Four posts hold the roof of a small racing drone over its electronics. Design the post; the yearly need is 8,000.

Datum is the post's foot. It stands on a flat steel face 5.6 mm across, from which an M3 screw end projects 5.4 mm. The roof's underside is 27 mm up, and an M3 screw comes down through it, reaching 4 mm into the post. Soft clips about 1.5 mm thick are pushed on from the top and grip by stretch; they carry a camera and must not creep round. Propeller tips sweep past 5.8 mm from the post's axis, so post and clip together have to stay inside that.

In a crash the roof pushes sideways at the top with up to 5 N a post. The craft lives outdoors, in grass and dust.

The propeller tip decides the diameter. A 5 mm post with a 1.5 mm clip reaches about 4 mm from the axis and leaves a little under 2 mm.

I turn it from 6061-T6 bar and anodise it black. Each end has an M3 thread 7 mm deep, more than the 5.4 mm and 4 mm of screw that enter, so neither screw bottoms before the joint closes. The tapping drills go 9.5 mm deep and leave 8 mm solid in the middle.

The wall round the thread is about 1 mm. A 5 N push at the top gives 5 x 27 / 9 = 15 MPa at the foot, so strength isn't the limit.

Thirty grooves, 0.1 mm deep, run the full length. The soft clips slide on along them but are held against turning, and fingers get a grip for assembly. Both ends have a 0.3 mm chamfer.

The part in build123d (millimetres):

```python
"""Standoff."""

from math import sqrt
from build123d import *

STANDOFF_D, STANDOFF_L = 5, 27
KNURL_TEETH, KNURL_DEPTH = 30, 0.1  # straight knurl of 0.5 pitch
STANDOFF_THREAD, STANDOFF_DRILL = 7, 9.5
ON_Z = (Align.CENTER, Align.CENTER, Align.MIN)

with BuildPart() as post:
    Cylinder(STANDOFF_D / 2, STANDOFF_L, align=ON_Z)
    chamfer(post.edges().filter_by(GeomType.CIRCLE), 0.3)
    with BuildSketch(), PolarLocations(STANDOFF_D / 2, KNURL_TEETH, 180 / KNURL_TEETH):
        Rectangle(KNURL_DEPTH * sqrt(2), KNURL_DEPTH * sqrt(2), rotation=45)
    extrude(amount=STANDOFF_L, mode=Mode.SUBTRACT)
    for end in (Plane.XY.offset(STANDOFF_L), -Plane.XY):
        with Locations(end):
            Hole(1.5, STANDOFF_THREAD)
            Hole(1.25, STANDOFF_DRILL)

result = post.part
```
